Hip and ankle of a desktop biped each use two servos with crossing axes. This part locks the two cases together. Origin at the crossing: pitch axis along x, roll axis along z, and both cases point along y.

Interfaces:
- Pitch case: faces x ±11, M1.6 threads at z ±7.7, y 23.9. Its sides are at z ±9.8.
- Roll case: faces z 13.5 and 35.5, M1.6 threads at x ±7.7, y 23.9.
- Both end at y 26; raised panels on the faces end at y 21.5.

Room: a leg bracket turns about the pitch axis outside x ±14, and beyond a radius of 46.9.

Duty: either servo may stall at 0.70 N m, and the torque passes from case to case. The servos warm up in use. The axes must stay square.

400 a year; no mould or press tool may be made for this part alone.

Torque has to cross from one case to the other by a short way. Side flanges hold the pitch case on both faces. The roll case sits between an end flange and two lugs bent inward from those side flanges. The lugs lead the roll torque straight into the sides, so the web doesn't have to twist. The end flange's two screws could share it only by twisting the web, so at stall each of the two lug screws takes up to 0.70 / (2 x 0.0077) = 45 N. At the hole, on 1.6 x 1.5 mm of sheet, that is only 19 MPa. The lug's neck, 4.5 x 1.5 mm, bears more: the screw sits 4.15 mm inward of the neck's middle and twists it with 45 x 4.15 = 187 N mm. That makes 187 / (0.267 x 4.5 x 1.5²) = 69 MPa of shear, and the force itself adds 1.5 x 45 / (4.5 x 1.5) = 10 MPa. 5052-H32 yields in shear at about 0.58 x 160 = 93 MPa at the least, so the neck holds at 79 MPa, but has little to spare and must not be made narrower.

The lugs fit the 3.7 mm between the cases: 1.5 mm of sheet and a low screw head leave 1.3 mm. The side flanges reach x ±12.6, inside the leg bracket. The rounded end corner keeps to a radius of 46.5 mm.

The web stands 2.5 mm off the case ends and has two slots of 18 x 2.5 mm for air. The blank is laser-cut 5052, 1.5 mm thick, with five bends, lugs and end flange first. Bending would spoil the squareness of cut holes, so all eight are drilled afterwards in one jig.

The part in FreeCAD (millimetres):

```python
"""Cross holder. Holds the pitch servo between two side flanges, and the roll servo between an end flange and two lugs.
The lugs are bent in from the side flanges, so that the roll torque passes from case to case without twisting the vented web."""

import FreeCAD as App
import Part
from FreeCAD import Vector
from math import cos, radians, sin

T = 1.2  # only the default of flange(); this part is YOKE_T thick throughout
YOKE_T = 1.5  # yokes and holders, which bear a stalled servo
YOKE_BEND = 2 * YOKE_T
CLEAR_M16 = 1.8
SERVO_L = 35.8
SERVO_W = 19.6
HALF = SERVO_W / 2
TAIL = SERVO_L - HALF
CASE = 11  # the faces that brackets seat on
FIT = 0.1  # a side, in every U that goes over a case; each U is bent to a gauge block within 0.1, and its screws draw it shut
SEAT = CASE + FIT
CORNER_INSET = 2.1
SIDE_HOLE, TAIL_HOLE = HALF - CORNER_INSET, TAIL - CORNER_INSET
TAIL_HOLES = [(-SIDE_HOLE, TAIL_HOLE), (SIDE_HOLE, TAIL_HOLE)]
SEAT_EDGE = TAIL_HOLE - CORNER_INSET  # where a bracket ends on the case
HOLDER_REACH = 30
ROLL_SERVO_Z = 24.5
LUG_W = 4.5
LUG_L = 4.2
VENT_L, VENT_W, VENT_PITCH, VENT_Z = 18, 2.5, 6, 21
X, Y, Z = Vector(1, 0, 0), Vector(0, 1, 0), Vector(0, 0, 1)


def flange(root, along, toward, length, width, angle=90, t=T):
    """A bend and the straight after it, width to each side of root. The sheet's outside runs along to root and there turns toward."""
    turn = radians(angle)

    def bend(radius, a):
        return root + along * (radius * sin(a)) + toward * (2 * t - radius * cos(a))

    on = along * (length * cos(turn)) + toward * (length * sin(turn))
    outer, inner = bend(2 * t, turn), bend(t, turn)
    section = Part.Wire([
        Part.Arc(bend(2 * t, 0), bend(2 * t, turn / 2), outer).toShape(),
        Part.LineSegment(outer, outer + on).toShape(),
        Part.LineSegment(outer + on, inner + on).toShape(),
        Part.LineSegment(inner + on, inner).toShape(),
        Part.Arc(inner, bend(t, turn / 2), bend(t, 0)).toShape(),
        Part.LineSegment(bend(t, 0), bend(2 * t, 0)).toShape(),
    ])
    normal = along.cross(toward)
    return Part.Face(section).translated(normal * -width).extrude(normal * (2 * width))


def vent(x):
    """An upright slot through the web at x."""
    r, y = VENT_W / 2, HOLDER_REACH
    low, high = VENT_Z - VENT_L / 2 + r, VENT_Z + VENT_L / 2 - r
    a, b = Vector(x + r, y, low), Vector(x + r, y, high)
    c, d = Vector(x - r, y, high), Vector(x - r, y, low)
    section = Part.Wire([
        Part.LineSegment(a, b).toShape(),
        Part.Arc(b, Vector(x, y, high + r), c).toShape(),
        Part.LineSegment(c, d).toShape(),
        Part.Arc(d, Vector(x, y, low - r), a).toShape(),
    ])
    return Part.Face(section).extrude(Y * -YOKE_T)


half, root, lug_root = SEAT - YOKE_T, ROLL_SERVO_Z + SEAT - YOKE_T, ROLL_SERVO_Z - SEAT - YOKE_BEND
piece = Part.makeBox(2 * half, YOKE_T, root + HALF, Vector(-half, HOLDER_REACH - YOKE_T, -HALF))

bends = []
for start, way, width in (
    (Vector(half, HOLDER_REACH, 0), X, HALF),
    (Vector(-half, HOLDER_REACH, 0), X * -1, HALF),
    (Vector(0, HOLDER_REACH, root), Z, half),
):
    bends.append(flange(start, way, Y * -1, HOLDER_REACH - YOKE_BEND - SEAT_EDGE, width, t=YOKE_T))
for side in (-1, 1):  # lugs
    middle = side * (SEAT + YOKE_T / 2)
    bends.append(Part.makeBox(YOKE_T, LUG_W, lug_root - HALF, Vector(middle - YOKE_T / 2, SEAT_EDGE, HALF)))
    start = Vector(side * (SEAT + YOKE_T), SEAT_EDGE + LUG_W / 2, lug_root)
    bends.append(flange(start, Z, X * -side, LUG_L, LUG_W / 2, t=YOKE_T))
piece = piece.multiFuse(bends).removeSplitter()

cuts = []
for across, y in TAIL_HOLES:
    cuts.append(Part.makeCylinder(CLEAR_M16 / 2, 2 * root, Vector(across, y, 0), Z))
    cuts.append(Part.makeCylinder(CLEAR_M16 / 2, 4 * SEAT, Vector(-2 * SEAT, y, across), X))
for side in (-1, 1):
    cuts.append(vent(side * VENT_PITCH / 2))

result = piece.cut(cuts).removeSplitter()
Part.show(result)
```
